Please design the shaft of a hybrid stepper motor. Zero is the mounting face; minus is in front.

- Sprocket: 6 mm bore, from -14.8 to -4.4, with two M2.5 set screws at a right angle at -12.3.
- Bearings: 8 mm bore, 7 wide, front faces at 1 and 43 mm, inner rings 12.5 mm across. They must be tight, and the shaft must space them.
- Two toothed cores, bore 10.5 mm, with an axially magnetised ring, bore 10.8 mm, between them, from 10.7 to 39.2 mm. They are pressed on from the rear.
- Encoder hub: 6 mm bore, from 60.8 to 66.8 mm.
- Holes to pass: 9 mm in front of the first bearing, 8.6 mm behind the second.
- Free room: to -22 in front, to 69 mm behind.

The chain pulls 150 N across at -6.75 mm with 1.1 N m of torque; 15 N acts along the shaft. The rotor runs in 0.1 mm of air. Yearly need: 20,000.

The magnet drives flux from one core to the other, and a magnetic shaft would short it. Stainless 303 is practically non-magnetic and turns freely.

Every neighbour gets a stop, so nothing is set by eye. A collar of 11.8 mm stops the front bearing on one side and the front core on the other. The rear bearing's shoulder is only 10 mm, because the cores must pass over it. Their seat is 10.55 mm and knurled, for a press fit.

The journals are ground to 8.004 mm, tight in the bearings, and the ends to 5.992 mm. Undercuts 0.1 mm deep let the wheel run out at the shoulders.

Two flats, 0.8 mm deep and 4 mm long, take the sprocket's screws, as friction alone would not safely hold 1.1 N m. They leave room for a 5.05 mm circle, which 1.1 N m loads to 75 MPa, under half of yield. Between fits the shaft is 7.8 mm, so bearings slide over it and it clears both holes.

The model, in CadQuery:

```python
"""Shaft."""

import cadquery as cq

FRONT_L, REAR_L = 9, 12
SHEET, STATOR_SHEETS = 0.5, 66
STACK_L = STATOR_SHEETS * SHEET
REAR_Z = FRONT_L + STACK_L
BODY_L = REAR_Z + REAR_L
MID_Z = FRONT_L + STACK_L / 2
REGISTER_H = 1.3
BEARING_BORE = 8
BEARING_W = 7
FRONT_BEARING_Z = 1
REAR_BEARING_Z = 2 * MID_Z - FRONT_BEARING_Z - BEARING_W
CORE_BORE = 10.5
CORE_Z = FRONT_L + REGISTER_H + 0.4
SHAFT_OUT, SHAFT_REAR = 19.5, 13
END_D, TIP_CHAMFER = 6, 0.5
SHAFT_D = END_D - 0.008
JOURNAL_D, SEAT_D = BEARING_BORE + 0.004, CORE_BORE + 0.05  # k5 journals and a knurled seat
STEP_D, SHAFT_COLLAR_D, SHOULDER_D = 7.8, 11.8, 10  # stops for the hubs, the front core and the bearings
UNDERCUT_W, UNDERCUT_H, TAPER_L = 0.9, 0.1, 1
FLAT_H, FLAT_L = 0.8, 4
CENTRE_D, CENTRE_H = 2, 1  # centre hole in the rear end
SPROCKET_Z = -14.8
TOOTH_W = 1.5
DISC_T = 1.6
HUB_L = 5.7
TEETH_Z = HUB_L + DISC_T
SPROCKET_L = TEETH_Z + TOOTH_W + DISC_T
SET_Z = 2.5
SET_ANGLES = (0, 90)
EDGE = 0.2
CODE_T = 0.2
CODE_Z = 7.4
CODE_SPIGOT_H = 0.8
HUB_Z = BODY_L + CODE_Z + CODE_T
SHOULDERS = (SPROCKET_Z + SPROCKET_L, FRONT_BEARING_Z + BEARING_W, REAR_BEARING_Z, HUB_Z - CODE_SPIGOT_H)


def section(points):
    """A half section (radius, z) to revolve."""
    return cq.Workplane("XZ").polyline(points).close()


def shaft_profile(stock=0):
    """(radius, z) from the front tip to the collar, and on from there to the rear tip; stock lies on the diameters that are ground."""
    end, journal, step, collar, seat = SHAFT_D / 2 + stock, JOURNAL_D / 2 + stock, STEP_D / 2, SHAFT_COLLAR_D / 2, SEAT_D / 2
    sprocket, front_bearing, rear_bearing, hub = SHOULDERS
    tail, first, last = BODY_L + SHAFT_REAR, FRONT_BEARING_Z - EDGE, rear_bearing + BEARING_W + EDGE
    front = [(end - TIP_CHAMFER, -SHAFT_OUT), (end, TIP_CHAMFER - SHAFT_OUT), (end, sprocket), (step, sprocket)]
    front += [(step, first - TAPER_L), (journal, first), (journal, front_bearing), (collar, front_bearing)]
    rear = [(collar, CORE_Z), (seat, CORE_Z), (seat, rear_bearing - TAPER_L), (SHOULDER_D / 2, rear_bearing), (journal, rear_bearing), (journal, last)]
    rear += [(step, last + TAPER_L), (step, hub), (end, hub), (end, tail - TIP_CHAMFER), (end - TIP_CHAMFER, tail)]
    return front, rear


def undercuts():
    """(diameter at the floor, z of the shoulder, way to the shaft's tip) of the grooves in which the grinding runs out."""
    return [(d - 2 * UNDERCUT_H, z, way) for d, z, way in zip((SHAFT_D, JOURNAL_D, JOURNAL_D, SHAFT_D), SHOULDERS, (-1, -1, 1, 1))]


(front, rear), tail = shaft_profile(), BODY_L + SHAFT_REAR
shaft = section([(0, -SHAFT_OUT), *front, *rear, (CENTRE_D / 2, tail), (0, tail - CENTRE_H)]).revolve(360, (0, 0), (0, 1))
for d, z, way in undercuts():
    groove = section([(d / 2, z), (d / 2 + 1, z), (d / 2 + 1, z + way * UNDERCUT_W), (d / 2, z + way * UNDERCUT_W)])
    shaft = shaft.cut(groove.revolve(360, (0, 0), (0, 1)))
flat = cq.Workplane("XY").box(2 * FLAT_H, SHAFT_D, FLAT_L).translate((SHAFT_D / 2, 0, SPROCKET_Z + SET_Z))
for angle in SET_ANGLES:
    shaft = shaft.cut(flat.rotate((0, 0, 0), (0, 0, 1), angle))

result = shaft
```
